An analyser needs 150 front panels a year that carry its controls, show no fixings round the display and come off for service. With x from the case's left side and z from the bench, it fits an opening from x 9 to 440 and z 7.5 to 181.5 and lies on rails with M3 threads at x 18, 224.5 and 431, z 177, and at x 18, 36, 413 and 431, z 12, the lower ones shared with two hinges. A display of 380 g, its body 153 × 118 mm and its pane 131 × 98, is centred at (311, 86) with fixing points 82 mm to each side and 50 mm above and below; a USB socket, 15 × 7 mm, sits at (39.5, 59.5) with points 14 mm to each side, a knob's 7 mm bush at (414, 95) and a 3 mm lamp at (34.5, 137.5).

No fixing may show round the display, so its screws can't go through. I press blind standoffs into the back instead. They need a hole 1.5 mm deep with metal left in front, and that sets the thickness: 3 mm keeps 1.5 mm behind an unbroken face. Six such holes, 4.3 mm across, serve display and USB socket.

The window has to lie between the display's pane and its body. At 138 × 104 mm it clears the pane by 3 mm or more and leaves a border of 7 mm on the body for a gasket.

The panel is laser-cut from 5052 sheet, because every opening is a plain outline; only the blind holes need the mill. The edges are drawn sharp and are deburred after cutting. It is 0.3 mm smaller than the opening all round. Three screws hold it at the top and four at the bottom, through the hinges. All seven come out when it is taken off.

The part in build123d (millimetres):

```python
"""Front panel, drawn where it sits in the case; y runs back from the case's front.

guide() and head(), and the sizes of belts, straps, slide and needle guide, belong to the sampler and draw nothing here.
"""

import math
from typing import NamedTuple
from build123d import *

X, Y, Z = Vector(1, 0, 0), Vector(0, 1, 0), Vector(0, 0, 1)
CUT = Mode.SUBTRACT


def frame(origin, x=X, z=Z):
    return Location(Plane(origin, x_dir=x, z_dir=z))


def facing(origin, z):
    return Location(Plane(origin, z_dir=z))


def about(middle, size):
    return middle - size / 2, middle + size / 2


def grid(us, vs):
    return [(u, v) for u in us for v in vs]


def both(size):
    return -size, size


PITCH = {2: 0.4, 2.5: 0.45, 3: 0.5, 4: 0.7, 5: 0.8, 6: 1}
CLEARANCE = {2: 2.4, 2.5: 2.9, 2.9: 3.3, 3: 3.4, 4: 4.5, 5: 5.5}
COUNTERBORE = {2: 4.4, 2.5: 5, 2.9: 6.5, 3: 6.2, 4: 8, 5: 9.5}
CLINCH_HOLE = {3: 4.2, 4: 5.4}
STANDARD = {"Cap screw": "ISO4762 M", "Button screw": "ISO7380 M", "Countersunk screw": "ISO10642 M", "Set screw": "ISO4026 M", "Tapping screw": "TAPPING "}
CAP, BUTTON, SUNK, SET, TAPPING = STANDARD
SHEET = 1.5  # the case's lid and floor, between which the panel lies
PULLEY_MIDDLE = 11.5
BLOCK_T = 12
BLOCK_NOSE = 21
PULLEY_GAP = 1
BELT_BEHIND = -BLOCK_T - PULLEY_GAP - PULLEY_MIDDLE  # the long belt's plane on Y and Z
CLAMP_FACE = 7.5
RAIL_12 = dict(w=12, h=8, pitch=25, screw=3, head=6, sink=4.5, top=13, block_w=27, block_l=34.7, along=15, across=20, deep=3.5)
RAIL_7 = dict(w=7, h=4.8, pitch=15, screw=2, head=4.2, sink=2.3, top=8, block_w=17, block_l=22.5, along=8, across=12, deep=2.5)
Z_STRAP, Z_STRAP_HOLES = (10, 28, 4.5), both(11)
TRAVEL = {"X": (-260, 475), "Y": (-253, 2), "Z": (-330, 70), "plunger": (0, 64)}
SPINE_Y = (-36, 43)
SPINE_BACK = 3
Z_GEAR = frame((4, SPINE_Y[1] - SPINE_BACK - BLOCK_NOSE, 512), -Y, X)
Z_BELT = Z_GEAR.position.X + BELT_BEHIND
Z_BAND_X = 39.5
Z_BAND_BACK = SPINE_Y[1] - SPINE_BACK
Z_BAND_FIXED = 285
HEAD_Z = 110
SLIDE_X = (-13, 32)
SLIDE_Y = (15, 23)
EAR_Z = about(309, Z_STRAP[0])
CORD_Y = 16.5
CORD_CLIPS = [frame((x, CORD_Y, z), Y, X) for x, z in ((-SLIDE_X[0], 74), (-SLIDE_X[0], 125), (-SLIDE_X[0], 176), (SLIDE_X[1], 226), (SLIDE_X[1], 270))]  # on the slide's right edge
Z_CLAMP_AT = frame((Z_BELT, Z_GEAR.position.Y, 262), -Z, X)
TOOL_Z = (47, 64)
TOOL_PINS = [(x, -5) for x in both(15)]
ROD_X = 8.5
ROD_Y = 10.5
CLIP_T = 0.6
GUIDE_TRAVEL = 38
SEAT_Z = (110, 146)
SPRING_Z = (TOOL_Z[1] + CLIP_T, 138)
PLUNGER_TOP = 161
LEAD_X = 17
PLUNGER_RAIL_AT, PLUNGER_RAIL_L, PLUNGER_BLOCK = frame((0, SLIDE_Y[0], 198), Z, -Y), 96, -33
LEAD_BRACKET_Z = (260, 268)
CASE_W, CASE_D, CASE_Z = 449, 435, (6, 183)
TRIM_W = 9
CROSS_RAIL = 12
PANEL_T = 3
PANEL_Y = 12
PANEL_SCREWS_X = (-206.5, 0, 206.5)
HINGE_SCREWS_X = both(188.5)
LID_RAIL_Y = 369
CASE_MIDDLE = CASE_W / 2
RAIL_Z = (CASE_Z[0] + SHEET + CROSS_RAIL / 2, CASE_Z[1] - SHEET - CROSS_RAIL / 2)
RAIL_Y = (PANEL_Y + CROSS_RAIL / 2, CASE_D - PANEL_Y - CROSS_RAIL / 2)
DISPLAY_AT = (311, 86)
DISPLAY_WINDOW = (138, 104)
DISPLAY_HOLES = grid(both(82), both(50))
KNOB_AT = (414, 95)
USB_AT = (39.5, 59.5)
POWER_LAMP = (34.5, 137.5)


def outline(points):
    """A face through corners (u, v), or (u, v, radius) where they are rounded."""
    corners = []
    for before, here, after in zip(points[-1:] + points[:-1], points, points[1:] + points[:1]):
        p, radius = Vector(*here[:2]), here[2] if len(here) > 2 else 0
        back, on = (Vector(*before[:2]) - p).normalized(), (Vector(*after[:2]) - p).normalized()
        half = math.radians(back.get_angle(on)) / 2
        reach, rise = radius / math.tan(half), radius / math.sin(half) - radius
        corners.append((p + back * reach, p + (back + on).normalized() * rise, p + on * reach) if radius else (p, None, p))
    edges = []
    for (start, middle, end), following in zip(corners, corners[1:] + corners[:1]):
        if middle is not None:
            edges.append(Edge.make_three_point_arc(start, middle, end))
        if (following[0] - end).length > 1e-6:
            edges.append(Edge.make_line(end, following[0]))
    return Face(Wire(edges))


def oblong(u, v, r=0):
    return [(u[0], v[0], r), (u[1], v[0], r), (u[1], v[1], r), (u[0], v[1], r)]


def prism(along, points, reach, mode=Mode.ADD):
    """Extrudes an outline along X (corners in y, z), Y (x, z) or Z (x, y) from one coordinate to another."""
    plane = Plane.YZ if along == X else Plane.XZ if along == Y else Plane.XY
    extrude((plane * outline(points)).moved(Location(along * reach[0])), amount=reach[1] - reach[0], dir=along, mode=mode)


def slab(x, y, z, r=0, along=Z, mode=Mode.ADD):
    """A box between three pairs of coordinates; its edges that run along one axis may be rounded."""
    u, v, reach = (y, z, x) if along == X else (x, z, y) if along == Y else (x, y, z)
    prism(along, oblong(u, v, r), reach, mode)


def turn(profile, places=((0, 0, 0),), way=Z, mode=Mode.ADD):
    """Revolves an outline of (radius, height) about the given way, at each place."""
    solid = Solid.revolve(Plane.XZ * outline(profile), 360, Axis.Z)
    add([solid.moved(facing(place, way)) for place in places], mode=mode)


def drill(places, way, d, depth, lead_in=0.0):
    r = d / 2
    mouth = [(r + lead_in, 0), (r, lead_in)] if lead_in else [(r, 0)]
    turn([(0, 0), *mouth, (r, depth), (0, depth)], places, way, CUT)


def tap(places, way, d, depth, pitch=None):
    """A blind tapped hole: the thread, and the drilled core beyond it."""
    pitch = pitch or PITCH[d]
    core, end = round(d - pitch, 1) / 2, depth + 1.6 * pitch
    turn([(0, 0), (d / 2, 0), (d / 2, depth), (core, depth), (core, end), (0, end + 0.36 * core)], places, way, CUT)


class Screws(NamedTuple):
    """A pattern of like screws: where their heads bear, the way they are driven, and how much they clamp before the thread starts."""

    kind: str
    d: float
    length: float
    places: list
    way: Vector
    grip: float

    def at(self, depth):
        return [Vector(place) + self.way * depth for place in self.places]

    def moved(self, location):
        return self._replace(places=[(location * Pos(place)).position for place in self.places], way=turned_by(location, self.way))

    def clear(self, sunk=0.0, depth=None):
        """Cuts the clearance holes, with their countersinks, or with counterbores so deep."""
        r, depth = CLEARANCE[self.d] / 2, depth or self.grip
        if self.kind == SUNK:
            head = [(0, 0), (1.13 * self.d, 0), (r, 1.13 * self.d - r)]
        elif sunk:
            head = [(0, -sunk), (COUNTERBORE[self.d] / 2, -sunk), (COUNTERBORE[self.d] / 2, 0), (r, 0)]
        else:
            head = [(0, 0), (r, 0)]
        turn([*head, (r, depth), (0, depth)], self.places, self.way, CUT)

    def tap(self, through=0.0):
        """Cuts the threads: blind, or through a wall so thick."""
        if through:
            drill(self.at(self.grip), self.way, self.d, through)
        else:
            tap(self.at(self.grip), self.way, self.d, self.length - self.grip + 1.5 * PITCH[self.d])

    def clinch(self, t):
        drill(self.at(self.grip), self.way, CLINCH_HOLE[self.d], t)

    def threads(self, depth):
        """These threads as a bought part lists them."""
        return [thread(self.d, PITCH[self.d], a, b) for a, b in zip(self.at(self.grip), self.at(self.grip + depth))]


def turned_by(location, way):
    return (location * Pos(way)).position - location.position


def listed(vector):
    return [round(v, 4) for v in Vector(vector)]


def thread(d, pitch, start, end, male=False):
    return {"male": male, "d": d, "pitch": pitch, "from": listed(start), "to": listed(end)}


def rail_holes(rail, length):
    count = int((length - 0.8 * rail["w"]) // rail["pitch"]) + 1
    return [rail["pitch"] * (k - (count - 1) / 2) for k in range(count)]


def rail_screws(rail, length):
    grip = rail["h"] - rail["sink"]
    return Screws(CAP, rail["screw"], 8 if rail is RAIL_12 else 6, [(x, 0, grip) for x in rail_holes(rail, length)], -Z, grip)


def block_screws(rail, blocks, length):
    grip = length - rail["deep"] + 0.5
    holes = [(block + x, y) for block in blocks for x, y in grid(about(0, rail["along"]), about(0, rail["across"]))]
    return Screws(CAP, rail["screw"], length, [(x, y, rail["top"] + grip) for x, y in holes], -Z, grip)


def z_strap_screws(kind, length, wall):
    return Screws(kind, 3, length, [(0, y, -wall) for y in Z_STRAP_HOLES], Z, wall)


CLAMP_SCREWS = Screws(CAP, 3, 12, [(x, 0, -0.2) for x in both(5.5)], Z, CLAMP_FACE + 0.2)
Z_BAND_STRAPS = frame((Z_BAND_X, Z_BAND_BACK, Z_BAND_FIXED), Z, -Y), frame((Z_BAND_X, SLIDE_Y[0], sum(EAR_Z) / 2), Z, -Y)  # on the spine, and on the slide
Z_STRAP_SCREWS = [z_strap_screws(*screw).moved(place) for screw, place in zip(((SUNK, 8, SPINE_BACK), (CAP, 12, SLIDE_Y[1] - SLIDE_Y[0])), Z_BAND_STRAPS)]
CORD_CLIP_SCREW = Screws(CAP, 2, 6, [(3.5, 0, 2.4)], -Z, 2.4)
TOOL_SCREWS, SEAT_SCREWS = (Screws(CAP, 3, 12, [(x, SLIDE_Y[1] - 3.5, z) for x in both(3.7)], -Y, 4.5) for z in (sum(TOOL_Z) / 2, SEAT_Z[1] - 3.5))
ROD_SCREWS = Screws(SUNK, 2, 8, [(x, ROD_Y, 0) for x in both(ROD_X)], Z, 3)
PLUNGER_BLOCK_SCREWS = block_screws(RAIL_7, [PLUNGER_BLOCK], 12).moved(PLUNGER_RAIL_AT)
CROSS_RAILS = [frame((CASE_MIDDLE, y, z), X * (way * up), Z * up) for y, way in zip(RAIL_Y, (1, -1)) for z, up in zip(RAIL_Z, (-1, 1))] + [Pos(CASE_MIDDLE, LID_RAIL_Y, RAIL_Z[1])]


def panel_screws(xs, length=8, grip=PANEL_T):
    return Screws(BUTTON, 3, length, [(x, -CROSS_RAIL / 2 - grip, 1.5) for x in xs], Y, grip)


def on_front(x, z):
    """On the inner face of the front panel, looking out."""
    return frame((x, PANEL_Y, z), X, -Y)


HINGE_SCREWS = panel_screws((*PANEL_SCREWS_X[::2], *HINGE_SCREWS_X), 10, PANEL_T + 2)
STUD_DEPTH, STUD_H = 1.5, 4
DISPLAY_SCREWS = Screws(BUTTON, 3, 5, [(x, y, -STUD_H - 1) for x, y in DISPLAY_HOLES], Z, 1)
USB_SCREWS = Screws(BUTTON, 3, 5, [(x, 0, -STUD_H - 1) for x in both(14)], Z, 1)


def rod_places(z):
    return [(x, ROD_Y, z) for x in both(ROD_X)]


def blank_panel(y):
    slab((TRIM_W + 0.3, CASE_W - TRIM_W - 0.3), y, (CASE_Z[0] + SHEET + 0.3, CASE_Z[1] - SHEET - 0.3), 1, Y)


def front_studs():
    screws = (DISPLAY_SCREWS.moved(on_front(*DISPLAY_AT)), USB_SCREWS.moved(on_front(*USB_AT)))
    return [p for s in screws for p in s.at(s.grip + STUD_H)]


def guide(bench, piece, rail, length, blocks, body, way=Z, travel=45):
    """A rail with its blocks, screwed down in every hole; the blocks are pushed along to clear the holes under them."""
    block, screws = "Guide block" if rail is RAIL_12 else "Plunger guide block", rail_screws(rail, length)
    names = bench.step([bench.copy(piece), *(bench.copy(block, Pos(x, 0, 0), body) for x in blocks)], way, travel)
    covered = [p for p in screws.places if any(abs(p[0] - x) < (rail["block_l"] + rail["head"]) / 2 for x in blocks)]
    bench.screw(screws._replace(places=[p for p in screws.places if p not in covered]))
    bench.screw(screws._replace(places=covered))
    bench.steps[-1]["aside"] = dict.fromkeys(names[1:], listed(turned_by(bench.origin, X * math.copysign(3 * rail["block_l"], -blocks[0]))))


def head(tower):
    """Slide and needle guide; the plunger's motor and the syringe tool follow once the slide is on its blocks."""
    unit = tower.aside("head", Pos(0, 0, HEAD_Z), "slide")
    unit.put("Z slide")
    unit.clamp = unit.put("Belt clamp", Z_CLAMP_AT, -X)
    unit.screw(CLAMP_SCREWS.moved(Z_CLAMP_AT))
    unit.put("Z band strap", Z_BAND_STRAPS[1], -Y)
    unit.screw(Z_STRAP_SCREWS[1])
    for place in CORD_CLIPS:
        unit.at(place).put("Cord clip", travel=10)
        unit.screw(CORD_CLIP_SCREW.moved(place))
    base = unit.aside("tool base")
    base.put_all("Flag pin", [Pos(x, y, TOOL_Z[0]) for x, y in TOOL_PINS], join=(base.put("Tool base"), "press"))
    base.put_all("Guide rod", [Pos(p) for p in rod_places(0)], -Z, 70, "needle guide")
    base.put_all("E-clip", [frame(p, -Y) for p in rod_places(TOOL_Z[1])], Y, 10, "needle guide")
    foot = base.aside("needle guide", body="needle guide")
    foot.put("Vial magnet", way=-Z, join=(foot.put("Needle guide"), "glue"))
    base.bring(foot, -Z)
    base.screw(ROD_SCREWS, "needle guide")
    unit.bring(base, -Y)
    unit.screw(TOOL_SCREWS)
    unit.put_all("Guide spring", [Pos(p) for p in rod_places(SPRING_Z[0])], travel=240)
    unit.put("Spring seat", travel=200)
    unit.screw(SEAT_SCREWS)
    guide(unit.at(PLUNGER_RAIL_AT), "Plunger rail", RAIL_7, PLUNGER_RAIL_L, [PLUNGER_BLOCK], "plunger")
    unit.put("Plunger carriage", way=-Y, body="plunger")
    unit.screw(PLUNGER_BLOCK_SCREWS, "plunger")
    unit.joint("plunger", "slide", "slide", (0, 0, PLUNGER_TOP), range=TRAVEL["plunger"])
    unit.joint("needle guide", "slide", "slide", (0, ROD_Y, TOOL_Z[0]), range=(0, GUIDE_TRAVEL), holds_by="load")
    unit.joint("plunger motor", "hinge", "slide", (LEAD_X, 0, LEAD_BRACKET_Z[1]))
    return unit


y = (PANEL_Y - PANEL_T, PANEL_Y)
with BuildPart() as panel:
    blank_panel(y)
    slab(about(DISPLAY_AT[0], DISPLAY_WINDOW[0]), y, about(DISPLAY_AT[1], DISPLAY_WINDOW[1]), 1.5, Y, CUT)
    slab(about(USB_AT[0], 16), y, about(USB_AT[1], 8), 1.5, Y, CUT)
    for (x, z), d in ((KNOB_AT, 7.2), (POWER_LAMP, 3.1)):
        drill([(x, PANEL_Y, z)], -Y, d, PANEL_T)
    drill(front_studs(), -Y, 4.3, STUD_DEPTH)
    panel_screws(PANEL_SCREWS_X).moved(CROSS_RAILS[1]).clear()
    HINGE_SCREWS.moved(CROSS_RAILS[0]).clear()

result = panel.part
```
